This is the intake half of a two-rotor fan's body. It ducts the air and carries one motor. Heights run from the joint with the outlet half, angles round the axis.
- Body: 40 mm square, 30 long; four 3.5 holes on a 32 square at the open face.
- Rotor: 22,000 rpm, tip radius 18.35 from 7.4 to 24.1; hub radius 12.65 from 6.6 up. Its air swirls at about 55°.
- Bearing tube: 8.6 diameter from height 2, grooved to 7.8 at 5.8 to 6.8.
- Driver board: 23.2 diameter, bore 10.6, underside at 4.2; a notch of radius 0.8 in its edge at 213° takes a key.
- Lead: four 1 mm wires leaving at 33°; its 7.8 × 3.2 plug passes the motor base first.
- Outlet half: closes by a 14° twist. Its hooks at 135° and 315° start at radius 20.7, with their faces at 2.2. It has a recess of radius 19.3, 0.75 deep, a detent pocket at 235°, radius 21.9, and a seat for the corner key, 1.65 deep outside radius 20.35, from 39° to 76°.

Each hook pulls with 25 N. Air reaches 70 °C; plastics must be V-0. We need 500,000 a year.

The rotor hangs on this part, so it must be stiff as well as cheap to make in one shot. I injection mould it in PBT-GF30 V0 over the bearing tube, whose groove fills and locks it.

The bore starts at radius 18.7 and opens by 0.6° for the core, which leaves a tip gap of 0.43 to 0.60 mm. The motor base has a 2.9 mm floor. Six slim vanes lean about 45° with the swirl and have 0.7 mm fillets at both roots. A seventh, wider one holds the wires in a 2.2 mm groove, where beads 1.7 mm apart grip them. The window in the floor is 8.2 mm wide to pass the plug.

For the joint, two lugs 1.95 mm thick slide under the hooks. A ramped rib on each stands 0.15 mm too high, so the hooks crush it and the play goes. A 0.6 mm spigot centres the halves. A 0.9 mm finger carries the detent tooth; bending it by the tooth's 0.5 mm strains it about 0.7 %.

CAD program (build123d, mm):

```python
"""Inlet frame."""

from functools import cache
from math import cos, radians, sin, tan
from build123d import *

SIZE, CORNER, HOLE, HOLE_PITCH = 40, 4, 3.5, 32
INLET_L = 30
FLANGE = 5
DUCT_R, REACH = 20.2, 28  # outside of the duct; a radius that clears the corners
BORE_R, MOUTH_R, MOUTH_L, THIN = 18.7, 20, 2.5, 0.85  # bore at the joint, flared mouth, least wall
DRAFT, LEAN = tan(radians(0.6)), 0.15  # flanges thin by LEAN toward their corners
SKIN = 0.04  # a wall stands so much proud under a vane, and a root's fillet starts so much inside it
INLET_FLAT = 15
SIDE_FLAT = 16
RING_RIB_R, RING_RIB_W, RING_RIB_SPAN = 21.3, 1.3, 27
INLET_RING_RIBS = (11.6, 20.1)
RIB_AT, RIB_TOP, RIB_W, WIRE_GUIDE_END = 12, 19.7, 1, 7
RIB_ROUND = 0.5  # at the root of each long rib, toward the corner
SEAM_AT, SEAM_W, SEAM_DEEP = 10, 0.6, 0.25
ARROW_AT, ARROW_L, ARROW_W, ARROW_DEEP = (10, 19), 8, 3, 0.2  # arrows for flow and rotation on the far side
EAR_FROM = 1.7
EAR_TO = 3.7
KEY_AT, KEY_H, KEY_R, KEY_SEAT = 10.2, 1.4, 20.6, (39, 76)  # the corner key and its seat in the outlet frame
HOOK_AT = 13
HOOK_L = 3.9
HOOK_WALL_R = 23
HOOK_GAP = 2.2
LUG_ANGLE = 132
TWIST = 14
PLAY = 0.25
CRUSH_AT, CRUSH_RAMP, CRUSH_BACK, CRUSH = 14.2, 1.2, 0.2, 0.15  # a rib across each lug, which its hook squeezes by CRUSH
SPIGOT_R, SPIGOT_H, SPIGOT_CLEAR = 19.3, 0.6, 6  # centres the frames, and keeps so many degrees clear of the leads
FINGER_T, FINGER_R, FINGER_OUT, FINGER_ROOT, FINGER_TIP = 0.9, 21.1, 23.2, 210, 238  # detent finger
TOOTH_ANGLE, TOOTH_R, TOOTH_W, TOOTH_H, TOOTH_WEDGE = 235, 21.9, 1.6, 0.5, 0.1
BASE_R, RIM_R, BASE_GAP, RIM_TOP, RIM_KEY_R = 12.75, 11.8, 0.3, 5.8, 0.7
POCKET_R, FLOOR_Z, FLOOR_TOP, FLOOR_ROUND, LEDGE_R, BOSS_R, BOSS_TOP = 5.4, 2, 3.2, 0.7, 6.4, 5.2, 8.5
VANES, VANE_H, VANE_W, VANE_EDGE, VANE_ANGLE, VANE_ROUND = 7, 4, 1.6, 0.5, 45, 0.7
WIRE_VANE_H, WIRE_VANE_W, WIRE_ANGLE, GROOVE = 5, 4, 33, 2.2
WINDOW = (7, 10.6, 8.2)  # from, to, width: the plug of the finished lead passes through it
PINCH, PINCH_BEAD, PINCH_AT = 1.7, 1.2, (20, 22)  # two pairs of beads grip the lead where it leaves the frame
TUBE_D = 8.6
TUBE_L = 15.5
TUBE_GROOVE = (3.8, 4.8)
TUBE_GROOVE_D = 7.8
BOARD_Z = 4.2
HALF = SIZE / 2
VANE_ANGLES = [WIRE_ANGLE + k * 360 / VANES for k in range(1, VANES)]
VANE_BACK = -VANE_H * tan(radians(VANE_ANGLE)) - VANE_EDGE / 2
ON_FLOOR = (Align.CENTER, Align.CENTER, Align.MIN)


def polar(r, angle):
    return r * cos(radians(angle)), r * sin(radians(angle))


def turned(*profile):
    """A round body from its (radius, z) outline."""
    with BuildPart() as body:
        with BuildSketch(Plane.XZ):
            Polygon(*profile, align=None)
        revolve(axis=Axis.Z)
    return body.part


def arc_of(start, end, *profile):
    """Part of a round body, between two angles."""
    with BuildPart() as body:
        with BuildSketch(Plane.XZ.rotated((0, 0, start))):
            Polygon(*profile, align=None)
        revolve(axis=Axis.Z, revolution_arc=end - start)
    return body.part


def sector(r, start, end, out=REACH):
    """What lies outside radius r between two angles."""
    with BuildSketch() as shape:
        Polygon((0, 0), polar(2 * out, start), polar(2 * out, end), align=None)
        Circle(out, mode=Mode.INTERSECT)
        Circle(r, mode=Mode.SUBTRACT)
    return shape.sketch


def patch(x0, x1, y0, y1, r=BORE_R + 1):
    """A rectangle, less what lies inside radius r."""
    with BuildSketch() as shape:
        Polygon((x0, y0), (x1, y0), (x1, y1), (x0, y1), align=None)
        Circle(r, mode=Mode.SUBTRACT)
    return shape.sketch


def prism(outline, z0, z1):
    """An outline extruded from z0 to z1, inside the frame's square."""
    with BuildPart() as body:
        with BuildSketch(Plane.XY.offset(z0)):
            add(outline)
            RectangleRounded(SIZE, SIZE, CORNER, mode=Mode.INTERSECT)
        extrude(amount=z1 - z0)
    return body.part


def ear(outline, z0, z1):
    """Part of a middle flange; its back leans for the side slides."""
    return prism(outline, z0, z1 + 1) & turned((0, z0 - 1), (REACH, z0 - 1), (REACH, z1 - LEAN), (BORE_R, z1), (0, z1))


def long_rib(side, at, z0, z1):
    """A rib along the duct, on the side that faces angle `side`, `at` from its middle; the acute corner at its root is rounded."""
    with BuildPart() as rib:
        with BuildSketch(Plane.XY.offset(z0)) as section:
            Polygon((15, at - RIB_W / 2 - 0.1), (RIB_TOP, at - RIB_W / 2), (RIB_TOP, at + RIB_W / 2), (15, at + RIB_W / 2 + 0.1), align=None)
            Circle(DUCT_R - SKIN)
            fillet(max(section.vertices(), key=lambda corner: corner.Y * at), RIB_ROUND)
            add(patch(0, HALF, at - 2 * RIB_W, at + 2 * RIB_W), mode=Mode.INTERSECT)
        extrude(amount=z1 - z0)
    return Rot(0, 0, side) * rib.part


def strut(hand, *section):
    """From the motor base to the duct along x, with this (y, z) section; hand -1 mirrors it."""
    with BuildPart() as bar:
        with BuildSketch(Plane.YZ.offset(RIM_R)):
            Polygon(*[(hand * y, z) for y, z in section[::hand]], align=None)
        extrude(amount=BORE_R + 0.4 - RIM_R)
    return bar.part


def beside_vane(hand, foot, head, side):
    """The air over (side 1) or under (side -1) a vane's face, which runs from (y, z) foot to head; it is rounded where the face meets base and duct."""
    near, far, taper = BASE_R - side * SKIN, BORE_R + side * SKIN, side * (VANE_H + 2) * DRAFT
    with BuildPart() as air:
        add(arc_of(-45, 45, (near, -1), (far, -1), (far + taper, VANE_H + 1), (near - taper, VANE_H + 1)))
        split(bisect_by=Plane((0, hand * foot[0], foot[1]), z_dir=side * Vector(0, hand * (head[1] - foot[1]), foot[0] - head[0])))
        fillet(air.edges().filter_by(GeomType.ELLIPSE), VANE_ROUND)
    return air.part


@cache
def under_vane(hand):
    """The room under a leaning vane, drafted toward the joint."""
    foot, head = (-VANE_W / 2, 0), (VANE_BACK, VANE_H - VANE_EDGE)
    return strut(hand, (VANE_BACK - VANE_EDGE / 2, 0), (0, 0), (0, head[1]), head) & beside_vane(hand, foot, head, -1)


@cache
def vane(hand):
    """Half a slim vane, set to the swirl, with a fillet at both roots; the other frame's half carries it on."""
    foot, head, flare = (VANE_W / 2, 0), (VANE_BACK + VANE_EDGE + 0.1, VANE_H), 2 * VANE_ROUND
    block = strut(hand, (VANE_BACK - VANE_EDGE / 2, 0), (foot[0] + flare, 0), (head[0] + flare, VANE_H), (VANE_BACK + 0.05, VANE_H), (VANE_BACK, VANE_H - VANE_EDGE))
    return block - under_vane(hand) - beside_vane(hand, foot, head, 1)


def wire_vane(hand):
    w = WIRE_VANE_W / 2
    return strut(hand, (-w, 0), (w, 0), (w - 0.1, GROOVE + 0.6), (THIN + 0.1 - w, WIRE_VANE_H), (0.1 - w, WIRE_VANE_H))


def wire_groove():
    with BuildPart() as groove:
        with BuildSketch(Plane.XY.offset(GROOVE)):
            with Locations((RIM_R - 1, 0)):
                Rectangle(REACH - RIM_R, GROOVE, align=(Align.MIN, Align.CENTER))
            with Locations(*[(r, side * (PINCH + PINCH_BEAD) / 2) for r in PINCH_AT for side in (-1, 1)]):
                Circle(PINCH_BEAD / 2, mode=Mode.SUBTRACT)
        extrude(amount=-GROOVE - 0.05)
    return Rot(0, 0, WIRE_ANGLE) * groove.part


def tube_room():
    """What the bearing tube fills in the motor base."""
    a, b = TUBE_GROOVE
    return turned((0, 0), (TUBE_D / 2, 0), (TUBE_D / 2, a), (TUBE_GROOVE_D / 2, a), (TUBE_GROOVE_D / 2, b), (TUBE_D / 2, b), (TUBE_D / 2, TUBE_L), (0, TUBE_L))


def motor_base():
    """A thick floor with a pocket for the clip, a rim, a ledge for the board and a boss round the tube; the rim's foot is rounded"""
    with BuildPart() as base:
        add(turned((POCKET_R + 0.05, BASE_GAP), (BASE_R, BASE_GAP), (BASE_R - 0.07, RIM_TOP), (RIM_R + 0.05, RIM_TOP), (RIM_R, FLOOR_TOP), (LEDGE_R, FLOOR_TOP), (LEDGE_R, BOARD_Z),
                   (BOSS_R, BOARD_Z), (BOSS_R - 0.05, BOSS_TOP), (0, BOSS_TOP), (0, FLOOR_Z), (POCKET_R, FLOOR_Z)))
        fillet(base.edges().filter_by_position(Axis.Z, FLOOR_TOP, FLOOR_TOP).sort_by(SortBy.LENGTH)[-1], FLOOR_ROUND)
    return base.part


def bore(length):
    """The air passage: drafted, its mouth flared into the corners."""
    throat = length - MOUTH_L
    with BuildPart() as air:
        add(turned((0, 0), (BORE_R, 0), (BORE_R + throat * DRAFT, throat), (MOUTH_R, length), (0, length)))
        Box(SIZE - 2 * THIN, SIZE - 2 * THIN, length, align=ON_FLOOR, mode=Mode.INTERSECT)
    return air.part


def housing(length, flat, ring_ribs, middle, hand):
    """What both frames share, with the leads leaving toward +x; `middle` holds the frame's own flange and ribs, `hand` the way its vanes lean."""
    with BuildPart() as frame:
        # duct and end flange
        add(turned((0, 0), (DUCT_R, 0), (DUCT_R, length - FLANGE), (REACH, length - FLANGE + LEAN), (REACH, length), (0, length)))
        # flats on the four sides
        with BuildSketch():
            Rectangle(flat, SIZE)
            Rectangle(SIZE, SIDE_FLAT)
        extrude(amount=length)
        # ring ribs, left open at the corners, where the tails of the rubber mounts in the flange's holes lie
        for z in ring_ribs:
            with BuildSketch(Plane.XY.offset(z)):
                Rectangle(RING_RIB_SPAN, 2 * REACH)
                Rectangle(2 * REACH, RING_RIB_SPAN)
                Circle(RING_RIB_R, mode=Mode.INTERSECT)
            extrude(amount=RING_RIB_W / 2, both=True)
        with BuildSketch():
            RectangleRounded(SIZE, SIZE, CORNER)
        extrude(amount=length, mode=Mode.INTERSECT)
        add(middle)
        add(bore(length), mode=Mode.SUBTRACT)
        # seam across the sides of the end flange
        with BuildSketch(Plane.XY.offset(length - FLANGE)):
            with PolarLocations(0, 2):
                Polygon((HALF, SEAM_AT - SEAM_W / 2), (HALF, SEAM_AT + SEAM_W / 2), (HALF - SEAM_DEEP, SEAM_AT), align=None)
        extrude(amount=FLANGE, mode=Mode.SUBTRACT)
        # mounting holes
        with BuildSketch(Plane.XY.offset(length - FLANGE)):
            with GridLocations(HOLE_PITCH, HOLE_PITCH, 2, 2):
                Circle(HOLE / 2)
        extrude(amount=FLANGE, mode=Mode.SUBTRACT)
        add(motor_base())
        add(Pos(0, 0, FLOOR_Z) * tube_room(), mode=Mode.SUBTRACT)
        # a key in the rim turns the board's pads over the window
        with Locations((*polar(RIM_R, WIRE_ANGLE + 180), FLOOR_TOP)):
            Cylinder(RIM_KEY_R, RIM_TOP - FLOOR_TOP, align=ON_FLOOR)
        add(wire_vane(hand), rotation=(0, 0, WIRE_ANGLE))
        for angle in VANE_ANGLES:
            add(vane(hand), rotation=(0, 0, angle))
        add(wire_groove(), mode=Mode.SUBTRACT)
        add(wire_window(), mode=Mode.SUBTRACT)
    return frame.part


def wire_window():
    """The opening in the base's floor under the board's wire pads."""
    near, far, width = WINDOW
    with BuildPart() as window:
        with BuildSketch():
            Polygon((near, -width / 2), (far, -width / 2), (RIM_R - 0.1, -GROOVE / 2), (RIM_R - 0.1, GROOVE / 2), (far, width / 2), (near, width / 2), align=None)
        extrude(amount=FLOOR_TOP, taper=1)
        extrude(window.faces().sort_by(Axis.Z)[-1], amount=FLOOR_ROUND, taper=5)  # through the rim's fillet, where steel shuts on steel
    return Rot(0, 0, WIRE_ANGLE) * window.part


def detent_slit():
    return prism(sector(DUCT_R, FINGER_ROOT, FINGER_TIP + 2, FINGER_R), 0, FINGER_T)


@cache
def make_inlet_frame():
    key = sector(KEY_R, KEY_SEAT[0] + 1, 90) & patch(KEY_AT, HALF, 0, HALF)
    middle = [long_rib(side, -RIB_AT, EAR_FROM, INLET_L - 1) for side in range(0, 360, 90)]
    middle += [long_rib(0, RIB_AT, EAR_FROM, WIRE_GUIDE_END)]
    # the corner over the leads: a thin ear that carries the key
    middle += [ear(patch(0, HALF, 0, HALF), EAR_FROM, EAR_TO), prism(patch(KEY_AT, HALF, 0, HALF), 0, EAR_FROM), prism(key, -KEY_H, 0)]
    # a lug with its ramped crush rib, and a stop, for each hook
    tongue = sector(BORE_R + 1, LUG_ANGLE, 150, HOOK_WALL_R - PLAY)
    with BuildPart() as lug:
        with BuildSketch(Plane.YZ):
            Polygon((CRUSH_AT - CRUSH_BACK, HOOK_GAP - PLAY), (CRUSH_AT + CRUSH_RAMP, HOOK_GAP - PLAY), (CRUSH_AT, HOOK_GAP + CRUSH), align=None)
        extrude(amount=-HALF)
        add(prism(tongue, 0, HOOK_L), mode=Mode.INTERSECT)
        add(prism(tongue, 0, HOOK_GAP - PLAY))
        add(ear(patch(-HALF, 0, 0, HOOK_AT), 0, EAR_TO))
    middle += [lug.part, Rot(0, 0, 180) * lug.part]
    # detent finger
    middle += [ear(sector(BORE_R + 1, 190, FINGER_TIP, FINGER_OUT), 0, FINGER_T)]
    with BuildPart() as frame:
        add(housing(INLET_L, INLET_FLAT, INLET_RING_RIBS, middle, 1))
        # spigot, with a lead-in
        add(arc_of(WIRE_ANGLE + SPIGOT_CLEAR + 1, WIRE_ANGLE + 359 - SPIGOT_CLEAR - TWIST,
                   (BORE_R, 0), (BORE_R, -SPIGOT_H), (SPIGOT_R - 0.15, -SPIGOT_H), (SPIGOT_R, 0.2 - SPIGOT_H), (SPIGOT_R, 0)))
        add(detent_slit(), mode=Mode.SUBTRACT)
        # its tooth: a ramp ahead, and behind a steep wedge that takes up the play
        with BuildSketch(Plane.YZ.rotated((0, 0, TOOTH_ANGLE)).offset(TOOTH_R)):
            Polygon((-TOOTH_W / 2, 0), (TOOTH_W / 4 - TOOTH_WEDGE, -TOOTH_H), (TOOTH_W / 2 - TOOTH_WEDGE, -TOOTH_H), (TOOTH_W / 2, 0), align=None)
        extrude(amount=TOOTH_W / 2, both=True)
        # pocket above the key, and a nick in the ear
        with Locations((13.5, HALF, 0)):
            Box(4, 2, 1.3, align=ON_FLOOR, mode=Mode.SUBTRACT)
        with Locations((HALF - CORNER, HALF, EAR_TO)):
            Box(1, 0.8, 2 * (EAR_TO - EAR_FROM), mode=Mode.SUBTRACT)
        # arrows
        with BuildSketch(Plane.YZ.offset(-HALF)):
            for z, way in zip(ARROW_AT, (-90, 180)):
                with Locations(Location((0, z), way)):
                    tip, neck, w = ARROW_L / 2, ARROW_L / 2 - ARROW_W, ARROW_W / 2
                    Polygon((-tip, -w / 3), (neck, -w / 3), (neck, -w), (tip, 0), (neck, w), (neck, w / 3), (-tip, w / 3), align=None)
        extrude(amount=ARROW_DEEP, mode=Mode.SUBTRACT)
    return frame.part


result = make_inlet_frame()
```
